This part joins a robot joint's output bearing to the next link and carries 433 N m at peak, as torque or bending. We build 2,000 a year.

Datum: the link's socket floor, z = 0. The socket is 130 mm in bore and 12 mm deep, with a 1.5 mm O-ring to squeeze in its corner. Sixteen M5 screws come in radially at z = 6.7, from 11.25° in equal steps, and reach in to 54.8 mm radius. A 5 mm pin at 59.7 mm radius, 0°, enters 7 mm.

The bearing's inner ring is 96 mm across with its face at z = 11. It has twelve M6 threads at 37 mm radius, from 15°, and a 5 mm pin hole at 0°. Stationary parts begin at z = 13.5.

A 20 mm cable tube with an 18 mm bore must turn with the part; a bush 1.4 mm long lines its mouth. A cable bracket needs two M3 threads at x = −16.1, y = ±3.5.

It is one turned disc, 129.9 mm across and 13 mm thick. Its rim is the spigot. A 2.05 mm chamfer there presses the O-ring into the corner.

I take 42CrMo4 because of the M6 heads. At about 14 kN each, on 44 mm² of seat, they press with some 316 MPa, more than 6061 aluminium bears. Twelve such screws hold 12 × 14,000 × 0.15 × 0.037 = 932 N m by friction, twice the peak.

A recess 2 mm deep centres the bearing ring and leaves an 11 mm floor. The heads sink 6 mm into it, flush with the front, with 5 mm under them. The radial M5 threads end blind, so nothing leaks along them.

The tube is a press fit in a 19.98 mm seat, 9.5 mm long. It stops on a 1.5 mm lip, which also takes the bush. Zinc plating keeps off rust.

The model, in CadQuery:

```python
"""Large output flange. Here z = 0 is the rim's face on the bearing's side; the link's socket floor, the brief's datum, lies at z = -13."""

import math
import cadquery as cq

GAP = 1  # between the two links at a turning seam
FIT = 0.02
SEAM_FIT = 0.05  # off the radius of a seam's spigot, which the screws' cones centre
DRAW = 0.1  # a seam screw's thread lies this much nearer the collar's end than its countersink, so it draws the spigot home
PRESS = 0.01
LEAD = 0.5  # lead-in chamfer
TUBE_STOP = 1.5
PITCH = {3: 0.5, 5: 0.8}
CLEAR = {6: 6.6}
SUNK = {6: 10.5}

# The seam: a collar with a socket, the spigot that goes into it, and the band over their countersunk radial screws
band = 11
seat = 74.8  # radius under the band
bore = 65  # socket radius
depth = 12
floor = 6  # thickness of the socket's floor
ring = 55  # inner radius of the spigot
screw = (5, 20, 16)  # thread, length, count
dowel = (5, 12)  # diameter, length
cord = 1.5  # of the O-ring that the spigot's chamfer presses into the socket's corner

crush = 1.4 * cord - SEAM_FIT
screw_z = DRAW - band / 2
head_r = seat - 0.05
dowel_r = (bore + ring) / 2 - 0.3
dowel_in = dowel[1] - floor + 1
angles = [(k + 0.5) * 360 / screw[2] for k in range(screw[2])]

# The joint
cross = (48, 2)  # crossed roller bearing: radius of its inner ring, how far that stands out
output_screw = (6, 12, 37)  # thread, count, radius
tube = (10, 1)  # cable tube: radius, wall

# Stations along z, from the output end inward.
output_end = -GAP - depth
output_face = -cross[1]
tube_start = output_end + TUBE_STOP
tube_bore = tube[0] - tube[1]

TIE_SCREW = (6.6, 3.5)


def chamfered(points):
    """A profile of (r, z) corners; a third number chamfers that corner."""
    corners = []
    for before, point, after in zip(points[-1:] + points[:-1], points, points[1:] + points[:1]):
        if len(point) == 2:
            corners.append(point)
        else:
            for other in (before, after):
                share = point[2] / math.dist(point[:2], other[:2])
                corners.append((point[0] + (other[0] - point[0]) * share, point[1] + (other[1] - point[1]) * share))
    return corners


def turn(points):
    """Revolves a profile of (r, z) corners about the z axis."""
    return cq.Workplane("XZ").polyline(chamfered(points)).close().revolve(360, (0, 0, 0), (0, 1, 0))


def hole(d, depth):
    """A blind hole up from the origin, with the drill's point."""
    r = d / 2
    return turn([(0, 0), (r, 0), (r, depth), (0, depth + 0.6 * r)])


def tapped(thread, depth):
    """A tapped hole, plain at the thread's major diameter: depth is that of the thread."""
    pitch = PITCH[thread]
    r, end = (thread - pitch) / 2, depth + 2 * pitch
    return turn([(0, 0), (thread / 2, 0), (thread / 2, depth), (r, depth), (r, end), (0, end + 0.6 * r)])


# A disc: its rim is the seam's spigot, and its recess takes the output bearing's inner ring
pilot, tube_seat = cross[0] + FIT, tube[0] - PRESS
flange = turn(
    [
        (tube_bore, output_end, 0.3),
        (bore - SEAM_FIT, output_end, crush),
        (bore - SEAM_FIT, 0, 0.3),
        (pilot, 0, LEAD),
        (pilot, output_face),
        (tube_seat, output_face, LEAD),
        (tube_seat, tube_start),
        (tube_bore, tube_start),
    ]
)

# Its screws, with counterbores for socket heads
thread, count, r = output_screw
flange = (
    flange.copyWorkplane(cq.Workplane("XY", origin=(0, 0, output_end)))
    .polarArray(r, 180 / count, 360, count)
    .circle(CLEAR[thread] / 2)
    .cutBlind(output_face - output_end + 1)
    .polarArray(r, 180 / count, 360, count)
    .circle(SUNK[thread] / 2)
    .cutBlind(thread)
)

# The dowel that clocks it on the bearing
flange = flange.cut(
    hole(dowel[0] - 2 * PRESS, dowel[1] / 2 + 0.5)
    .rotate((0, 0, 0), (1, 0, 0), 180)
    .translate((r, 0, output_face))
)

# The tie bracket's threads, beside the cable guard
for side in (1, -1):
    flange = flange.cut(
        tapped(3, 4.5).translate((0.5 - tube[0] - TIE_SCREW[0], side * TIE_SCREW[1], output_end))
    )

# The seam's holes: the threads end blind in an output flange
seam_thread = (
    tapped(screw[0], screw[1] - head_r + bore + 1.5 * PITCH[screw[0]])
    .rotate((0, 0, 0), (0, 1, 0), -90)
    .translate((bore, 0, screw_z + DRAW - GAP))
)
for a in angles:
    flange = flange.cut(seam_thread.rotate((0, 0, 0), (0, 0, 1), a))
flange = flange.cut(hole(dowel[0] - 2 * PRESS, dowel_in + 1).translate((dowel_r, 0, output_end)))

result = flange
```
